- Upright tail surface of a 1400 mm model glider, with a rudder that turns 17° each way.
- Datum: wing leading edge x = 0, forward positive; centreline y = 0, left positive; ground z = 0.
- Stands in a boom groove 6.2 mm wide with its floor at z = 34.8, free from x = -538 to -585. Behind that it rests on the tailplane's top at z = 43.5. Ahead of the tailplane, from x = -510, the boom's top is flat at z = 43.5 and about 20 mm wide.
- The elevator below hinges at x = -667 and rises 17.5°.
- Control horn: base 14 x 9 mm, on the right at z = 75, its front edge 5.5 mm behind the rudder's hinge.
- A carbon strip, 3 x 1 x 120 mm, is glued in, 3 mm side across the thickness.
- Side load about 6 N at 30 m/s, without flutter.
- Top no higher than z = 260. Tail mass upsets the balance.
- The shop's bead foam, if used, fills no wall under 3 mm, except across a narrow groove's floor.
- 5,000 a year.

Light weight and a cheap hinge point to one foam moulding for fin and rudder together. It is 4.4 mm thick at the root and 3.6 at the top, with a 3.1 mm trailing edge, so the beads fill it everywhere.

The hinge at x = -659 is a foam web, 0.6 mm thick and 1.6 mm wide, on the right face. A 36° V opens from the left, so it doesn't close at 17°. The horn's pocket is on the web's side.

The strip's groove starts at x = -560 and leans back 20°, close behind the leading edge, where stiffness works against flutter. It leaves 0.9 mm of skin at its shallowest. At its foot it runs out through the tongue's lower edge. A groove 2 mm shorter would end inside the tongue and leave only 1 to 1.5 mm of foam below it, where the beads need 3 mm.

A tongue 46 mm long and 6 mm thick fits the boom's groove. The root swells to 16 mm at its front, which widens the glue area. The rudder's lower edge climbs rearward at about 36° and clears the raised elevator.

CAD program (build123d, mm):

```python
"""Fin."""

from functools import cache
from math import radians, sqrt, tan
from build123d import *

LEFT, RIGHT = 1, -1
DRAFT = 1.5  # on the foam mouldings
GLUE = 0.1  # glue line
EDGE = 3.1
ROOT_Y, KINK_Y, TIPLET_Y, TIP_Y = 10, 324, 621, 700
WING = [(ROOT_Y, 0, 84.5, 200, 1.4, 0.1), (KINK_Y, 0, 91.5, 200, 1.2, 0.1), (TIPLET_Y, -73, 123.5, 125, -1.6, 0.085), (TIP_Y, -132, 149, 75, -1.6, 0.08)]
CAMBER, CAMBER_AT = 0.04, 0.42  # shares of the chord
AILERON_AT = 0.8  # hinge line, share of the chord
WEB, WEB_WIDTH, GROOVE_ANGLE = 0.6, 1.6, 36  # the foam hinges of all four surfaces
SEAT_Z, TAIL_T, TAIL_TIP_T = 43.5, 4.4, 3.6  # the tailplane's top; its thickness at root and tip
TAILPLANE = [(0, -586, -702), (211, -617, -698)]
TAIL_TIP_Y = 221
ELEVATOR_X = -667
NOSE_ROUND = 2.4  # length of the tail surfaces' noses, in half thicknesses; sharper ones don't fill
STRIP_T = 1
SPAR_SKIN = 0.9
FIN_TOP, RUDDER_X = 231, -659
FIN_T, FIN_TOP_T = 4.4, 3.6  # thickness at root and top
FIN_ROOT = [(SEAT_Z, -512, 8), (47, -514.5, 7), (52, -524, 5), (60, -536, 3.3), (72, -547, 2.2)]
FIN_SWEEP, FIN_LEAN = 0.56, 0.035  # of the leading and the trailing edge
FIN_TE_X = -706
FIN_TOP_CUT = [(-712, FIN_TOP), (-662, FIN_TOP - 1, 12), (-620, FIN_TOP - 12)]
RUDDER_CUT = [(-708, 77), (-668, 48), (RUDDER_X, 47), (RUDDER_X, SEAT_Z - 1), (-708, SEAT_Z - 1)]
TONGUE_X, KEY_Z, KEY_T = (-538, -584), 35, 6  # the fin's tongue and the tailplane's key share one groove
FIN_SPAR, FIN_SPAR_L, FIN_SPAR_LEAN = (-560, 37), 120, 20  # x and z of its foot; well forward against flutter
AILERON_ROD_AT = 48
HORN_L = 14
HORN_W = 9
HORN_SUNK = 0.7
HORN_BEHIND = 5.5
RUDDER_HORN_Z, ELEVATOR_HORN_Y = 75, 18


def between(rows, at):
    """The row at that place, on straight lines between the given ones."""
    a, b = next(((a, b) for a, b in zip(rows, rows[1:]) if at <= b[0]), rows[-2:])
    return [u + (v - u) * (at - a[0]) / (b[0] - a[0]) for u, v in zip(a, b)]


def faired(rows, at):
    """The row at that place, on smooth curves that never overshoot the given rows."""
    rows = sorted(rows)
    k = max([0] + [i for i, row in enumerate(rows[:-1]) if row[0] <= at])
    rates = [[(v - u) / (b[0] - a[0]) for u, v in zip(a, b)] for a, b in zip(rows, rows[1:])]
    slopes = [rates[0], *([2 * p * q / (p + q) if p * q > 0 else 0 for p, q in zip(a, b)] for a, b in zip(rates, rates[1:])), rates[-1]]
    h = rows[k + 1][0] - rows[k][0]
    t = (at - rows[k][0]) / h
    return [(1 + 2 * t) * (1 - t) ** 2 * a + t * (1 - t) ** 2 * h * p + t * t * (3 - 2 * t) * b + t * t * (t - 1) * h * q for a, b, p, q in zip(rows[k], rows[k + 1], slopes[k], slopes[k + 1])]


def inset(points, by):
    """The polygon with every side moved inward."""
    ring = list(zip(points[-1:] + points[:-1], points, points[1:] + points[:1]))
    turn = 1 if sum(p[0] * q[1] - q[0] * p[1] for _, p, q in ring) > 0 else -1
    moved = []
    for o, p, q in ring:
        m, n = (Vector(a[1] - b[1], b[0] - a[0]).normalized() * turn for a, b in ((o, p), (p, q)))
        shift = (m + n) * (by / (1 + m.dot(n)))
        moved.append((p[0] + shift.X, p[1] + shift.Y, *p[2:]))
    return moved


def outline(points, place):
    """A face through points (u, v), laid out by place; a third number blends that corner over so many millimetres."""
    spots = [Vector(place(*p[:2])) for p in points]
    corners = []
    for o, p, q, point in zip(spots[-1:] + spots[:-1], spots, spots[1:] + spots[:1], points):
        corners.append([p + (e - p).normalized() * min(point[2], 0.46 * (e - p).length) if e is not p else p for e in (o, p, q)] if point[2:] else [p])
    edges = []
    for corner, following in zip(corners, corners[1:] + corners[:1]):
        if len(corner) > 1:
            edges.append(Edge.make_bezier(*corner))
        edges.append(Edge.make_line(corner[-1], following[0]))
    return Face(Wire(edges))


def lofted(sections, ruled=True):
    with BuildPart() as body:
        loft(sections, ruled=ruled)
    return body.part.solid()


def tapered(points, start, end, place, draft=DRAFT):
    """A prism from start to end that narrows by the draft; place lays out (u, v, depth)."""
    narrow = inset(points, abs(end - start) * tan(radians(draft)))
    return lofted([outline(points, lambda u, v: place(u, v, start)), outline(narrow, lambda u, v: place(u, v, end))])


def sideways(points, start, end, draft=DRAFT):
    """A drafted prism along y, from its side view (x, z)."""
    return tapered(points, start, end, lambda x, z, y: (x, y, z), draft)


def upward(points, start, end, plane=Plane.XY, draft=DRAFT):
    """A drafted prism along the plane's z, from its plan (x, y)."""
    return tapered(points, start, end, lambda x, y, z: plane.from_local_coords((x, y, z)), draft)


def rectangle(u0, u1, v0, v1, *blend):
    return [(u0, v0, *blend), (u1, v0, *blend), (u1, v1, *blend), (u0, v1, *blend)]


def flipped(point, side):
    x, y, z = point
    return Vector(x, side * y, z)


def foil(c, face, thickness):
    """Height of the upper (1) or lower (-1) surface at that share of the chord, as a share of it."""
    camber = CAMBER * (1 - ((c - CAMBER_AT) / (CAMBER_AT if c < CAMBER_AT else 1 - CAMBER_AT)) ** 2)
    return camber + face * 5 * thickness * (0.2969 * sqrt(c) - 0.126 * c - 0.3516 * c**2 + 0.2843 * c**3 - 0.1036 * c**4)


def wing_point(y, c, face, inward=0.0):
    """A point of the left wing's upper or lower surface, or so far inside it."""
    rows = [(at, x - c * chord, z + chord * (foil(c, face, thick) - c * tan(radians(angle))) + face * c**4 * EDGE / 2) for at, x, z, chord, angle, thick in WING]
    _, x, z = between(rows, y)
    return Vector(x, y, z - face * inward)


def plate_section(nose, hinge, edge, half, place, nose_half=None):
    """A tail surface's section: an elliptic nose, a flat run to the hinge, and a wedge to the trailing edge."""
    blunt = nose_half or half
    reach, tip = 0.22 * (nose - hinge), NOSE_ROUND * blunt
    edges = [Edge.make_line(place(edge, -EDGE / 2), place(edge, EDGE / 2))]
    for s in (1, -1):
        edges += [
            Edge.make_line(place(edge, s * EDGE / 2), place(hinge - 3, s * half)),
            Edge.make_line(place(hinge - 3, s * half), place(hinge + 6, s * half)),
            Edge.make_bezier(place(hinge + 6, s * half), place(nose - 2 * reach, s * half), place(nose - 1.5 * reach, s * blunt), place(nose - tip, s * blunt)),
            Edge.make_bezier(place(nose - tip, s * blunt), place(nose - 0.4 * tip, s * blunt), place(nose, s * 0.6 * blunt), place(nose, 0)),
        ]
    return Face(Wire(edges))


def tail_half(y):
    """Half the tailplane's thickness; its top is flat, so that the hinge is straight."""
    return between([(0, TAIL_T), (TAIL_TIP_Y, TAIL_TIP_T)], abs(y))[1] / 2


def fin_half(z):
    return between([(SEAT_Z, FIN_T), (FIN_TOP, FIN_TOP_T)], z)[1] / 2


def fin_nose(z):
    top_z, top_x, _ = FIN_ROOT[-1]
    return faired(FIN_ROOT, z)[1:] if z < top_z else (top_x - FIN_SWEEP * (z - top_z), fin_half(z))


@cache
def fin_skin():
    def section(z):
        nose, half = fin_nose(z)
        return plate_section(nose, RUDDER_X, FIN_TE_X + FIN_LEAN * (FIN_TOP - z), fin_half(z), lambda x, y: (x, y, z), half)

    with BuildPart() as skin:
        loft([section(z) for z in (SEAT_Z, 45, 47, 49.5, 52, 56, 60, 66, FIN_ROOT[-1][0], FIN_TOP + 2)], ruled=True)
        for cut in (FIN_TOP_CUT + [(-620, 250), (-712, 250)], RUDDER_CUT):
            add(sideways(cut, 6, -6), mode=Mode.SUBTRACT)
    return skin.part.solid()


X, Y, Z = Vector(1, 0, 0), Vector(0, 1, 0), Vector(0, 0, 1)
HINGE_IN, HINGE_OUT = (wing_point(y, AILERON_AT, 1, WEB / 2) for y in (KINK_Y, TIPLET_Y))
HINGE = (HINGE_OUT - HINGE_IN).normalized()  # of the left aileron
AHEAD = (X - HINGE * HINGE.X).normalized()
RUDDER_FOOT, RUDDER_AT, RUDDER_HEAD = (Vector(RUDDER_X, WEB / 2 - fin_half(z), z) for z in (SEAT_Z - 2, RUDDER_HORN_Z, FIN_TOP + 2))
FIN_STRIP = Plane((FIN_SPAR[0], SPAR_SKIN - fin_half(FIN_SPAR[1] + FIN_SPAR_L), FIN_SPAR[1]), x_dir=Z.rotate(Axis.Y, -FIN_SPAR_LEAN), z_dir=Y)


def underside(point):
    """The left wing's lower surface, plumb under the point."""
    _, x, _, chord, *_ = between(WING, point.Y)
    return wing_point(point.Y, (x - point.X) / chord, -1)


def under_wing(behind):
    """A frame on the left wing's lower surface, in the plane of its pushrod; x looks ahead and z out of the wing."""
    spots = []
    for run in (-behind, 7 - behind, -7 - behind):
        spot = HINGE_IN + HINGE * AILERON_ROD_AT + AHEAD * run
        for _ in range(3):
            spot += AHEAD.cross(HINGE) * (underside(spot).Z - spot.Z)
        spots.append(spot)
    along = (spots[1] - spots[2]).normalized()
    return Plane(spots[0], x_dir=along, z_dir=HINGE.cross(along))


def on_side(plane, side):
    return Plane(flipped(plane.origin, side), x_dir=flipped(plane.x_dir, side), z_dir=flipped(plane.z_dir, side))


def tail_horn(hinge, edge_x, half, out):
    """A horn's frame on the wedge of a tail surface; hinge lies on its middle plane."""
    slope = (half - EDGE / 2) / (hinge.X - 3 - edge_x)
    return Plane(hinge - X * HORN_BEHIND + out * (half - slope * (HORN_BEHIND - 3) - HORN_SUNK), x_dir=X + out * slope, z_dir=out - X * slope)


SURFACES = ["left aileron", "right aileron", "elevator", "rudder"]
HORNS = dict(zip(SURFACES, [
    *(on_side(under_wing(HORN_BEHIND).offset(-HORN_SUNK), side) for side in (LEFT, RIGHT)),
    tail_horn(Vector(ELEVATOR_X, ELEVATOR_HORN_Y, SEAT_Z - tail_half(ELEVATOR_HORN_Y)), between(TAILPLANE, ELEVATOR_HORN_Y)[2], tail_half(ELEVATOR_HORN_Y), -Z),
    tail_horn(Vector(RUDDER_X, 0, RUDDER_HORN_Z), FIN_TE_X + FIN_LEAN * (FIN_TOP - RUDDER_HORN_Z), fin_half(RUDDER_HORN_Z), -Y),
]))


def hinge_groove(start, end, deep):
    """The V that leaves a web of foam along the hinge line; deep points away from the web."""
    frame = Plane(start, x_dir=deep, z_dir=end - start)
    flare = 14 * tan(radians(GROOVE_ANGLE / 2))
    points = [(WEB / 2, -WEB_WIDTH / 2), (WEB / 2 + 14, -WEB_WIDTH / 2 - flare), (WEB / 2 + 14, WEB_WIDTH / 2 + flare), (WEB / 2, WEB_WIDTH / 2)]
    return upward(points, 0, (end - start).length, frame, draft=0)


def strip_groove(frame, length):
    deep = 12
    half = STRIP_T / 2 + GLUE + deep * tan(radians(DRAFT))
    return upward(rectangle(-3, length + 1, -half, half), deep, 0, frame)  # out through the tongue's lower edge; a wall below its foot wouldn't fill


def horn_pocket(name):
    return upward(rectangle(-HORN_L - 0.2, 0.2, -HORN_W / 2 - 0.2, HORN_W / 2 + 0.2), 2, 0, HORNS[name])


def both_sides(shape):
    with BuildPart() as whole:
        add(shape)
        mirror(about=Plane.XZ)
    return whole.part.solid()


def fin_outside():
    with BuildPart() as outside:
        add(fin_skin())
        add(both_sides(sideways(rectangle(TONGUE_X[1], TONGUE_X[0], KEY_Z, SEAT_Z + 2), 0, KEY_T / 2)))
        add(horn_pocket("rudder"), mode=Mode.SUBTRACT)
    return outside.part.solid()


def fin_cores():
    return [hinge_groove(RUDDER_FOOT, RUDDER_HEAD, (RUDDER_HEAD - RUDDER_FOOT).cross(X)), strip_groove(FIN_STRIP, FIN_SPAR_L)]


with BuildPart() as fin:
    add(fin_outside())
    add(fin_cores(), mode=Mode.SUBTRACT)

result = fin.part
```
